Design the rear wheel of a small runabout robot. It carries a rubber tyre and is driven by its axle with up to 18 N·mm.

The datum is the robot's middle plane; heights are from the axle's centre. The axle's end is a knurled seat, 2.02 before knurling, from a shoulder at 6.7 out to 12.4, and must not show beyond the wheel. The tyre is a flat ring, 2 wide, 16 outside and 11.2 inside, and only the tyre may touch the floor. It must stay on without glue and go on by hand.

The frame's rail passes close by. Its outer face is at 8.2 and its underside 3.0 above the axle's centre, so the wheel's large diameters have to stay outside it. Hard indoor floors. Two a year, a left and a right from one design.

The rail decides the profile. A hub of only 4.6 diameter runs under it, and is 2.1 long so that the wheel's wide part starts at 8.8, 0.6 clear of the rail.

The tyre sits in a groove of 11.6, which stretches its 11.2 bore by about 4 % and grips without glue. On the inner side a lip of 12.6 holds it, low enough to pull the rubber over. On the outer side stands a rim with 28 teeth, 15 over the tips, so the tyre stands 0.5 proud of it.

I print the wheel solid in ABS, lying on the toothed rim. The lip's flank toward the groove slopes at 45 degrees and prints without support. The bore is reamed to 2.0 for the knurled seat. At 5.8 long, the wheel covers the axle's end by 0.1.

The part in CadQuery (millimetres):

```python
"""Rear wheel. Its outer face, 12.5 from the robot's middle plane, is z = 0; the hub points to +z, toward that plane."""

from math import acos, cos, degrees, pi, radians, sin, tan
import cadquery as cq

rear_bore = 2
nose_off = 0.2
module, pressure, backlash = 0.5, 20, 0.06
rim_teeth = 28
tyre_w = 2
tyre_seat_d = 11.6
rear_hub_d, rear_hub_l, rear_lip_d, rear_lip_w, rear_rim_w = 4.6, 2.1, 12.6, 0.9, 0.8


def polar(r, angle):
    return r * cos(radians(angle)), r * sin(radians(angle))


def tip_d(teeth, shift=0):
    return module * (teeth + 2 + 2 * shift)


def gear_outline(teeth, shift=0):
    """Involute teeth, the first one on +x."""
    pitch, tip = teeth * module / 2, tip_d(teeth, shift) / 2
    base, root = pitch * cos(radians(pressure)), tip - 2.25 * module
    involute = lambda r: tan(acos(base / r)) - acos(base / r)
    thick = module * (pi / 2 + 2 * shift * tan(radians(pressure))) - backlash
    half = lambda r: degrees(thick / (2 * pitch) + involute(pitch) - involute(max(r, base)))
    start = max(base, root)
    radii = [start + (tip - start) * k / 4 for k in range(5)]
    outline = cq.Workplane("XY").moveTo(*polar(root, -half(root)))
    for k in range(teeth):
        at = lambda r, turn: polar(r, k * 360 / teeth + turn)
        if start > root:
            outline = outline.lineTo(*at(start, -half(start)))
        outline = (
            outline.spline([at(r, -half(r)) for r in radii[1:]], includeCurrent=True)
            .threePointArc(at(tip, 0), at(tip, half(tip)))
            .spline([at(r, half(r)) for r in radii[-2::-1]], includeCurrent=True)
        )
        if start > root:
            outline = outline.lineTo(*at(root, half(root)))
        outline = outline.threePointArc(at(root, 180 / teeth), at(root, 360 / teeth - half(root)))
    return outline.close()


rear_wheel_l = rear_rim_w + tyre_w + rear_lip_w + rear_hub_l

groove, seat, lip = rear_rim_w + tyre_w, tyre_seat_d / 2, rear_lip_d / 2
face = groove + rear_lip_w

body = (
    cq.Workplane("XZ")
    .polyline([(0, 0), (seat, 0), (seat, groove), (lip, groove + lip - seat), (lip, face - nose_off), (lip - nose_off, face),
               (rear_hub_d / 2, face), (rear_hub_d / 2, rear_wheel_l), (0, rear_wheel_l)])
    .close()
    .revolve(360, (0, 0), (0, 1))
)

wheel = (
    gear_outline(rim_teeth)
    .extrude(rear_rim_w)
    .union(body)
    .faces(">Z")
    .workplane(origin=(0, 0, 0))
    .hole(rear_bore)
)

# The lead-in chamfer of the bore
result = wheel.faces(">Z").edges(cq.selectors.RadiusNthSelector(0)).chamfer(nose_off / 2)
```
